- Holds down one long edge of a soft flap inside a pool robot's filter basket. The flap lifts with the flow and falls shut when the pump stops.
- Datum: the line of three pegs on the basket, at x = 0 and ±55 mm.
- Pegs: polypropylene, 3.2 mm across at the foot, 4 mm high.
- The flap is 1.5 mm thick, 154 mm long, and already sits on the pegs.
- The water's mouth begins 4.5 mm from the peg line and must stay clear.
- The flow tugs at the flap with about 2 N.
- It must not come loose when owners hose out the basket.
- 40,000 a year.

The flap needs an even clamp along its edge and a hinge line close to the mouth. A plain strip of 140 x 7.6 mm does both. Its edge lies 3.8 mm from the pegs, so 0.7 mm remains before the mouth, and the flap bends right there.

The pegs stand 2.5 mm above the flap. I make the bar exactly that thick, so that their tips end flush with its top and can be melted into it. Polypropylene matches the pegs, which makes this a true weld with no loose screws among the dirt. Each of the three welds sees less than 2 N from the flow, even with the tug at the bar's edge.

A straight 3.2 mm hole fits a slightly tapered peg with only 0.02 to 0.05 mm to spare all round. The middle one drops on, but two more like it might not: 55 mm out, peg and hole can each stray by about 0.2 mm in moulded polypropylene. So the outer two are slots, 3.2 mm wide and 4 mm long along the bar, which gives their pegs the full 0.4 mm either way; these pegs are welded to the slots' long sides. The bar is injection moulded with a flat parting and three pins. Corners of 2 mm are easy to rinse clean.

The model, in build123d:

```python
"""Flap bar. Welded on to the basket's pegs over the inlet flap"""

from math import radians, tan
from build123d import *

DRAFT = 0.7
INTAKE_W = 150
FLAP_T = 1.5
INLET_PEGS = (-55, 0, 55)
INLET_PEG_D = 3.2
INLET_PEG_H = 4
INLET_SLOT_L = 4  # the outer pegs may stray along the bar


def cut(*tools):
    """Takes the tools away from the piece that is being built."""
    add(list(tools), mode=Mode.SUBTRACT)


def lean(height, draft=DRAFT):
    """How far a drafted wall of this height leans."""
    return abs(height) * tan(radians(draft))


def post(d, z0, z1, at=(0, 0), draft=DRAFT):
    """A round post or pin, d across at z0, that narrows by its draft toward z1."""
    on = Plane((*at, z0), x_dir=(1, 0, 0), z_dir=(0, 0, z1 - z0))
    if not draft:
        return Solid.make_cylinder(d / 2, abs(z1 - z0), on)
    return Solid.make_cone(d / 2, d / 2 - lean(z1 - z0, draft), abs(z1 - z0), on)


def tapered(outline, levels):
    """A solid through outline(inset) at each (z, inset)."""
    with BuildPart() as solid:
        loft([Pos(0, 0, z) * outline(inset) for z, inset in levels], ruled=True)
    return solid.part


def rounded_box(w, l, r, at=(0, 0)):
    """The outline of a rectangle with round corners, for any inset."""
    def outline(inset=0):
        with BuildSketch() as sketch:
            with Locations(at):
                RectangleRounded(w - 2 * inset, l - 2 * inset, max(r - inset, 0.3))
        return sketch.face()
    return outline


def block(w, l, r, z0, z1, at=(0, 0), draft=DRAFT):
    """A block with round corners, w x l at z0, that narrows by its draft toward z1."""
    return tapered(rounded_box(w, l, r, at), [(z0, 0), (z1, lean(z1 - z0, draft))])


def hole(d, z0, z1, at=(0, 0)):
    return post(d, z0, z1, at, 0)


high = INLET_PEG_H - FLAP_T
with BuildPart() as bar:
    add(block(INTAKE_W - 10, 7.6, 2, 0, high))
    # A round hole for the middle peg, slots for the outer two
    cut(hole(INLET_PEG_D, 0, high), *(block(INLET_SLOT_L, INLET_PEG_D, INLET_PEG_D / 2 - 0.1, 0, high, (x, 0), 0) for x in INLET_PEGS[::2]))

result = bar.part
```
